Each strap tensioner has two pawls on one ratchet wheel: one in the lever drives it, one in the frame holds it. A single design must serve both places, so 12,000 are needed a year.

Datum: the pawl's pivot, a 5 mm pin.
- Wheel centre at (-33, -12.5) mm. It has 36 teeth between radii 17.1 and 18.9 mm and is 6.4 mm thick. The tooth to be pushed lies near (-22.7, 1.6).
- Wheel torque: 30 N m at the highest strap tension.
- In the lever, a coil spring of 3.2 mm outside diameter presses at (-6, 2), straight toward negative y.
- In the frame, the same spring presses from below at (7.5, 1.3), at 45 degrees to the x axis.
- The slot round the pawl is 6.8 mm wide.
- Hard, repeated clicking; weekly oil.

Both places need the same nose and pivot, so I give one outline two spring seats. A notch 3.6 mm wide on the back locates the lever's spring. A 45-degree flat under the heel stands square to the frame's spring.

The outline is the same through the whole 6.2 mm thickness. At 12,000 a year that suits pressing from powder, sintering and hardening. The steel itself then exceeds 50 HRC, but its pores bring the Rockwell reading on the pawl down to about 35 HRC.

The pawl pushes the tooth, so it works in compression. Its line of force passes 14.8 mm from the wheel's centre, so 30 N m means about 2 kN. The neck behind the nose is about 3 mm deep. With the slight offset of the load it sees some 350 MPa, which the hardened steel bears. Round the pin, 2 kN on 5 x 6.2 mm is 65 MPa. The hole is 5.2 mm, for free turning.

CAD program (CadQuery, mm):

```python
"""Pawl."""

import cadquery as cq

WHEEL_T = 6.4
PAWL_PIN_D = 5
PAWL = [(-22.7, 1.6, 0.4), (-17, 0.8, 6), (-7, -4.6, 8), (1.2, -4.9, 4.3), (9.2, 3.1, 1), (7.8, 4.6, 1), (-4.2, 4.3, 0.4), (-4.2, 2, 0.3), (-7.8, 2, 0.3), (-7.8, 4, 0.4), (-22, 3.9, 0.5)]


pawl = (
    cq.Workplane("XY")
    .polyline([(x, y) for x, y, r in PAWL])
    .close()
    .extrude(WHEEL_T / 2 - 0.1, both=True)
)
for x, y, r in PAWL:
    pawl = pawl.edges(cq.selectors.NearestToPointSelector((x, y, 0))).fillet(r)

pawl = pawl.faces(">Z").workplane(origin=(0, 0, 0)).hole(PAWL_PIN_D + 0.2)

result = pawl
```
